Please design the link between a steering gearbox and the rover's leg. Datum: the wheel's centre, x forward, y left, z up the steering axis.

The gearbox's rear face is at x -29, from z 93 to 131. On y 0 it has M4 threads at z 107.5 and 116.5, and 3 mm pin holes at z 97 and 127.

The leg is a 20 mm square tube. Its axis passes through the datum and leans back 30 degrees from z. It has 3.4 mm cross holes along y where its axis is at z 97 and 127. Behind it, on the -y side, go two flat straps with M3 threads.

The steering motor's mount begins at y 14.5, so stay below that. Worst load: 75 N up and 60 N sideways where the tyre meets the ground, at z -75. Outdoors, dusty. Four a year.

The sideways load is the hard one: 60 N x 187 mm = 11.2 N m, which tries to twist the gearbox off the leg. Two bars placed as far apart as the gearbox allows take it best. They are 8 mm high, centred at z 97 and 127, and joined by a 4 mm flange against the gearbox. Each then sees 11.2 / 0.03 = 374 N. The upper one bends over about 33 mm, which makes 16 MPa in its full 8 x 23.7 mm section. Beside the tube only the back wall is left, so the clamped tube must share the load there, and that joint is to be tested.

I mill it in one piece from 6061, since four a year don't justify a casting. Outline and channel come from the same side, so the 30 degree lean is only a direction in the cut.

The channel is 20.3 mm wide and 19.7 deep. The tube drops in, yet stands 0.3 proud, so the straps clamp it. The back wall is 4 mm and ends at y 14, clear of the motor's mount. Two M4 holes pull the flange on, and two 3 mm pin holes carry the shear.

CAD program (build123d, mm):

```python
"""Steering neck. Two bars from the box to the leg, which lies in a slanted channel."""

import math
from collections import namedtuple
from build123d import *

TUBE = 20
BREAK = 0.3  # lead-in chamfers
PITCHES = {2: 0.4, 2.5: 0.45, 3: 0.5, 4: 0.7}
CLEAR = {2: 2.4, 2.5: 2.9, 3: 3.4, 4: 4.5}
SPRING_PIN_D = 3
LEG_RAKE = 30
BOX_X = 29
BOX_H = 38
BOX_Z = 112
BOX_BOTTOM, BOX_TOP = BOX_Z - BOX_H / 2, BOX_Z + BOX_H / 2
NECK_BAR = 8
NECK_BACK = 14
NECK_SCREW_Z = 4.5
NECK_FLANGE, NECK_REACH, NECK_CORNER = 4, 18, 3
NECK_PLAY = 0.3
X = Vector(1, 0, 0)
Y = Vector(0, 1, 0)


def on_leg(z):
    """The x at which a steering unit's leg passes the height z."""
    return -z * math.tan(math.radians(LEG_RAKE))


NECK_BARS = (BOX_BOTTOM + NECK_BAR / 2, BOX_TOP - NECK_BAR / 2)
Bore = namedtuple("Bore", "kind d depth at along through mouth before")
BORES = []  # a record of every hole as it is drawn
POINT = 0.3  # a drill's point, in diameters


def holes(piece, kind, d, depth, along, places, through=False, mouth=0.0):
    """Holes that start at places. kind: drilled, tapped, reamed, flat (a counterbore) or bored (a seat of H7). mouth: the chamfer's or countersink's diameter."""
    r = d / 2
    mouth = mouth or (d + 2 * BREAK if kind in ("reamed", "bored") else 0)
    wall = [(mouth / 2, 0), (r, mouth / 2 - r)] if mouth else [(r, 0)]
    if through or kind in ("flat", "bored"):
        end = [(r, depth), (0, depth)]
    elif kind == "drilled":
        end = [(r, depth), (0, depth + POINT * d)]
    else:
        core, more = (d - PITCHES[d], 3 * PITCHES[d]) if kind == "tapped" else (d - 0.2, 1)
        end = [(r, depth), (core / 2, depth), (core / 2, depth + more), (0, depth + more + POINT * core)]
    cutter = Solid.revolve(Face(Wire.make_polygon([(x, 0, z) for x, z in [(0, 0), *wall, *end]])), 360, Axis.Z)
    BORES.extend(Bore(kind, d, depth, Vector(at), Vector(along), through, mouth, piece.part) for at in places)
    with Locations(*[Plane(at, z_dir=along) for at in places]):
        add(cutter, mode=Mode.SUBTRACT)


def outline(plane, *points):
    """A flat outline, as (x, y), or (x, y, radius) at a rounded corner."""
    with BuildSketch(plane) as flat:
        Polygon(*[p[:2] for p in points], align=None)
        for x, y, radius in (p for p in points if len(p) == 3):
            fillet(flat.vertices().sort_by_distance((x, y, 0))[0], radius)
    return flat.sketch


def across(y):
    """The x-z plane at y; it looks toward -y."""
    return Plane.XZ.offset(-y)


def neck_outline(notched):
    low, high, front = BOX_BOTTOM + NECK_BAR, BOX_TOP - NECK_BAR, -BOX_X - NECK_FLANGE
    rear_low, rear_high = (on_leg(z) - NECK_REACH for z in NECK_BARS)
    notch = [(front, high, NECK_CORNER), (front, low, NECK_CORNER), (rear_low, low)] if notched else [(rear_low, high)]
    return outline(across(NECK_PLAY - TUBE / 2), (-BOX_X, BOX_BOTTOM), (-BOX_X, BOX_TOP), (rear_high, BOX_TOP), (rear_high, high), *notch, (rear_low, BOX_BOTTOM))


with BuildPart() as neck:
    extrude(neck_outline(True), TUBE / 2 + NECK_BACK - NECK_PLAY, dir=Y)
    with BuildSketch(across(-TUBE / 2)):
        Rectangle(TUBE + NECK_PLAY, 400, rotation=LEG_RAKE)
    extrude(amount=TUBE, dir=Y, mode=Mode.SUBTRACT)
    holes(neck, "drilled", CLEAR[3], NECK_BACK - TUBE / 2, -Y, [(on_leg(z), NECK_BACK, z) for z in NECK_BARS], through=True)
    holes(neck, "drilled", CLEAR[4], NECK_FLANGE + 1, -X, [(-BOX_X, 0, BOX_Z + z) for z in (-NECK_SCREW_Z, NECK_SCREW_Z)], through=True)
    holes(neck, "drilled", SPRING_PIN_D, 9, -X, [(-BOX_X, 0, z) for z in NECK_BARS])

result = neck.part
```
